- Job: holds one camera beside a robot's tilting camera head; a second cradle sits on the other side. 24 a year.
- Datum: the tilt axis is z, from the head's middle outward; x is the line of sight, y up.
- Tilt shaft: 12 mm, hollow, ends at z = 45. From z = 31 it has a flat on top, 5 mm above the axis. The head's shell, which doesn't tilt, ends at z = 28.
- Camera: a plain barrel of 78 mm, up to 0.9 kg, its axis at z = 92. It must slide along x for balance and then stay put.
- A 4 mm cable runs from the hollow shaft into the barrel's side.
- A flat bridge joins both cradles on top at y = 47, with two M4 screws at z = 84 and 100.
- Tilt torque 3 N m, 5 peak; jolts of a driving vehicle; rain.

One profile does the work of clamp, arm and bridge seat, so it is milled from 30 mm 6061 plate, then drilled, tapped and painted.

A closed ring, about 5 mm thick, surrounds the barrel with 0.05 mm of play. An M6 set screw from below fixes the camera. Loosened, it lets the camera slide up to 10 mm either way to balance the head. A lug under the ring gives the screw its thread.

Toward the head the profile narrows to a foot that starts at z = 29, 1 mm clear of the shell. Its 12 mm bore takes 16 mm of the tilt shaft. An M5 set screw presses on the shaft's flat and so carries the torque. The bore runs on into the barrel's seat, which gives the cable its way. But alone it leaves the 4 mm cable only 4 mm to either side; if the camera slid further, the barrel would shear the cable on the bore's edge. So the seat has a groove along x across the bore's mouth, 6 mm wide, 6 mm deep and open at both faces. With the camera 10 mm off the middle, 15 - 10 - 2 = 3 mm of groove are left beyond the cable for a seal. Only 8 mm lie between the shaft's end and the barrel, so the cable then crosses in two bends of 4 mm radius. That is too tight for the whole cable, but not for its thin cores, so its sheath comes off for the last 15 mm before the barrel. Once the head is balanced, silicone sealant closes the groove's ends, so that rain doesn't run through it into the hollow shaft.

On top, a flat at y = 47 takes the bridge, which ties both cameras together so that they look the same way.

The part in FreeCAD (millimetres):

```python
"""Camera cradle."""

import math
import FreeCAD as App
import Part
from FreeCAD import Vector


def polar(radius, angle, centre=(0, 0)):
    return (centre[0] + radius * math.cos(math.radians(angle)), centre[1] + radius * math.sin(math.radians(angle)))


BARREL = 92
BRIDGE_SCREWS = [(0, z) for z in (-100, -84, 84, 100)]
X, Y, Z = Vector(1, 0, 0), Vector(0, 1, 0), Vector(0, 0, 1)


def wrap(*circles):
    """The line of a belt that runs anticlockwise round circles (a, b, radius); a negative radius bends it inward."""
    normals = [math.degrees(math.atan2(q[1] - p[1], q[0] - p[0]) - math.acos((p[2] - q[2]) / math.dist(p[:2], q[:2]))) for p, q in zip(circles, circles[1:] + circles[:1])]
    arcs = []
    for k, (a, b, radius) in enumerate(circles):
        sweep = (normals[k] - normals[k - 1]) % 360 - (360 if radius < 0 else 0)
        arcs.append([Vector(0, *polar(radius, normals[k - 1] + sweep * t, (a, b))) for t in (0, 0.5, 1)])
    edges = []
    for arc, following in zip(arcs, arcs[1:] + arcs[:1]):
        edges.append(Part.Arc(*arc).toShape())
        edges.append(Part.LineSegment(arc[-1], following[0]).toShape())
    return Part.Face(Part.Wire(edges))


def slab(face, start, end):
    """Extrudes a face, drawn in the YZ plane, along X."""
    return face.translated(X * start).extrude(X * (end - start))


def seat(place, direction, diameter, depth):
    """A bored seat with its lead-in."""
    radius = diameter / 2
    bore = Part.makeCylinder(radius, depth, place, direction)
    lead_in = Part.makeCone(radius + 0.5, radius, 0.5, place, direction)
    return bore.fuse(lead_in)


BARREL_R, CRADLE_TOP = 39, 47


def make_camera_cradle():
    part = slab(wrap((0, BARREL, 44), (-46, BARREL + 6, 4), (-46, BARREL - 6, 4), (0, BARREL, 44), (-21, 43, -7), (-11, 32, 3), (11, 32, 3), (21, 43, -7), (0, BARREL, 44),
                     (CRADLE_TOP - 3, BARREL - 13, 3), (CRADLE_TOP - 3, BARREL + 13, 3)), -15, 15)
    part = part.cut(seat(Vector(15, 0, BARREL), -X, 2 * BARREL_R + 0.1, 30))
    part = part.cut(slab(wrap((0, BARREL - BARREL_R - 3, 3), (0, BARREL, 3)), -15, 15))  # cable way, 6 deep, so that the camera can slide
    holes = [
        Part.makeCylinder(12 / 2, 26, Vector(0, 0, 29), Z),
        Part.makeCylinder(5 / 2, 9, Vector(0, 14, 36), -Y),
        Part.makeCylinder(6 / 2, 12, Vector(0, -50, BARREL), Y),
    ]
    holes += [Part.makeCylinder(4 / 2, 10, Vector(x, CRADLE_TOP, z), -Y) for x, z in BRIDGE_SCREWS[2:]]
    for hole in holes:
        part = part.cut(hole)
    return part.removeSplitter()


result = make_camera_cradle()
Part.show(result)
```
